The moving ends of a small scissor lift run on four of these, all alike, so four a year. Each turns on a fixed 7.95 mm shaft whose axis is 16 mm from the floor of an aluminium channel. The channel is 11 mm wide inside, with walls standing 8 mm above that floor.

Along the shaft there is 12.4 mm between the neighbouring faces, which are rings 12 to 13 mm across. The heaviest load is about 100 N at a crawl of about 5 mm/s, over a travel of 155 mm. Rain and grit get in, and nobody will oil it.

At 100 N and 5 mm/s a bearing would be wasted. Black acetal runs dry on the metal shaft, doesn't rust and is quiet in the channel. Over the bore the pressure is only 100 N / (8 × 12 mm) = 1 MPa.

The axis height fixes the tread at 32 mm across. It is 10 mm wide, so it has 0.5 mm each side in the channel, and its edges are chamfered by 0.5 mm. A hub 13 mm across stands 1 mm out on both sides and makes the roller 12 mm long. It takes the side rubbing on a small ring and leaves 0.4 mm of end play. At 6.5 mm radius it also passes 1.5 mm above the channel's walls.

Tread and bore are turned in one chucking so that they run true. The bore is 8.1 mm, a loose running fit.

The part in CadQuery (millimetres):

```python
"""Roller."""

import cadquery as cq

LEAD_IN = 0.4
FLANGE = 1  # the hub stands out this far on each side
BAR_T = 10
PIVOT_RISE = 18
BUSHED_W = BAR_T + 2 * FLANGE
SLEEVE_COLLAR_D = 13
TRACK_WALL = 2
ROLLER_D, ROLLER_W, ROLLER_BORE = 2 * (PIVOT_RISE - TRACK_WALL), 10, 8.1


def turned(*profile):
    """A solid of revolution about z through (radius, z) corners."""
    return cq.Workplane("XZ").polyline(profile).close().revolve(360, (0, 0), (0, 1))


def both_ends(half):
    """A profile that is the same at both ends, from its +z half."""
    return [(r, -z) for r, z in reversed(half)] + list(half)


ROLLER_PROFILE = [(ROLLER_D / 2, ROLLER_W / 2 - 0.5), (ROLLER_D / 2 - 0.5, ROLLER_W / 2), (SLEEVE_COLLAR_D / 2, ROLLER_W / 2), (SLEEVE_COLLAR_D / 2, BUSHED_W / 2)]
BORE_PROFILE = [(ROLLER_BORE / 2 + LEAD_IN, BUSHED_W / 2), (ROLLER_BORE / 2, BUSHED_W / 2 - LEAD_IN)]

result = turned(*both_ends(ROLLER_PROFILE + BORE_PROFILE))
```
